This post stands on a robot's neck collar and holds the servo that tilts the head sideways. The datum is the collar's upper face, with the neck's turning axis in the middle. The servo's axis runs forward and back, 46 mm up; its flat rear face, 28.5 mm wide, lies 24 mm behind the turning axis and has M2.5 threads 9 mm to either side, at heights of 16 and 38 mm. The collar is 6 mm thick and has two countersunk M3 holes from below, 9 mm to either side and 28 mm behind the axis. Head and servos weigh about 1 kg, and tilting or nodding can bring 3 N m onto the post in either direction. Ten are needed a year, for indoor use.

The servo has a flat back and the collar a flat top, so a plain upright plate joins them. I mill it from 6061-T6, 32 mm wide, 50 mm high and 8 mm thick, with its upper corners rounded to 8 mm.

The thickness comes from the foot. Nodding tips the post about its lower edge, only 4 mm from the screws, and pulls each with 3 / 0.004 / 2 = 375 N, which an M3 holds. Sideways the two screws stand 18 mm apart and see 3 / 0.018 = 170 N.

Their threads are 7 mm deep in the lower edge, at mid-thickness. The drilled ends stop about 6 mm below the lowest servo holes.

Four 2.9 mm holes take the servo's screws from behind, where a key reaches them. The plate covers the servo's whole width, so the case can't rock on it.

The model, in build123d:

```python
"""Neck post. z counts from the ground under the robot, so the collar's upper face is at z = 1394; x and y count from the neck's turning axis, +y backward."""

from collections import namedtuple
from build123d import *

NECK_AXES_Z = 1440  # roll and pitch cross here
Thread = namedtuple("Thread", "pitch clear head key sink")
M = {2: Thread(0.4, 2.4, 3.8, 1.5, 4.4), 2.5: Thread(0.45, 2.9, 4.5, 2, 5.2), 3: Thread(0.5, 3.4, 5.5, 2.5, 6.2), 4: Thread(0.7, 4.5, 7, 3, 7.8),
     5: Thread(0.8, 5.5, 8.5, 4, 9.5), 6: Thread(1, 6.6, 10, 5, 11), 8: Thread(1.25, 9, 13, 6, 14)}
PLATE = 10
DECK_Z = 1342
SERVO = (46.5, 28.5, 34)
SERVO_HOLES = [(x, y) for x in (-8, -30) for y in (-9, 9)]
HORN_T = 2
NECK_Z = DECK_Z + PLATE + SERVO[2] + HORN_T
NECK_ROLL_Y = -12
POST_T = 8
NECK_T = 6
UP = (0, 0, 1)
DOWN = (0, 0, -1)
OUT = (1, 0, 0)
BACKWARD = (0, 1, 0)
FORWARD = (0, -1, 0)
BENEATH = (Align.CENTER, Align.CENTER, Align.MAX)
FLIP = Rot(180, 0, 0)


def frame(origin, z=UP, x=None):
    """A place on a face: z points out of it. Unless given, x is the model's x, or y on a face that looks along x."""
    return Location(Plane(origin, x_dir=x or (BACKWARD if z[0] else OUT), z_dir=z))


def rise(z):
    return Pos(0, 0, z)


def outline(corners, radius=0):
    """A polygon of corners (x, y) or (x, y, radius)."""
    with BuildSketch(mode=Mode.PRIVATE) as sketch:
        points = [c[:2] for c in corners]
        area = sum(a[0] * b[1] - a[1] * b[0] for a, b in zip(points, points[1:] + points[:1]))
        Polygon(*points[::1 if area > 0 else -1], align=None)
        for c in corners:
            if r := c[2] if len(c) > 2 else radius:
                fillet(sketch.vertices().sort_by_distance((c[0], c[1], 0))[0], r)
    return sketch.face()


def both_halves(half):
    """Corners of a symmetric outline, from those of its +x half."""
    half = [c for c in half if c[0]]
    return half + [(-c[0], *c[1:]) for c in half[::-1]]


def prism(face, axis, start, end):
    """A face drawn in (y, z), (x, z) or (x, y), run along axis "x", "y" or "z"."""
    plane, way = {"x": (Plane.YZ, Vector(OUT)), "y": (Plane.XZ, Vector(BACKWARD)), "z": (Plane.XY, Vector(UP))}[axis]
    return Solid.extrude(Pos(way * start) * (plane * face), way * (end - start))


def pad(face, axis, start, end):
    add(prism(face, axis, start, end))


def holes(at, points, d, depth, mode=Mode.SUBTRACT):
    with Locations(*[at * Pos(*p) for p in points]):
        Cylinder(d / 2, depth, align=BENEATH, mode=mode)


def tapped(at, points, m, depth, through=False):
    """Threads at their major diameter; a blind one is drilled three pitches deeper."""
    holes(at, points, m, depth)
    if not through:
        holes(at, points, m - M[m].pitch, depth + 3 * M[m].pitch)


def cleared(at, points, m, depth, sink=0):
    holes(at, points, M[m].clear, depth)
    if sink:
        holes(at, points, M[m].sink, sink)


def servo_back(servo):
    return servo * rise(-HORN_T - SERVO[2]) * FLIP


NECK_ROLL_SERVO = frame((0, NECK_ROLL_Y, NECK_AXES_Z), FORWARD, UP)
POST_Y = NECK_ROLL_Y + HORN_T + SERVO[2]
POST_POINTS = [(x, POST_Y + POST_T / 2) for x in (-9, 9)]

with BuildPart() as post:
    pad(outline(both_halves([(16, NECK_Z + NECK_T, 0), (16, NECK_AXES_Z + 4, 8)])), "y", POST_Y, POST_Y + POST_T)
    cleared(servo_back(NECK_ROLL_SERVO) * rise(POST_T), SERVO_HOLES, 2.5, POST_T)
    tapped(frame((0, 0, NECK_Z + NECK_T), DOWN), [(x, -y) for x, y in POST_POINTS], 3, 7)

result = post.part
```
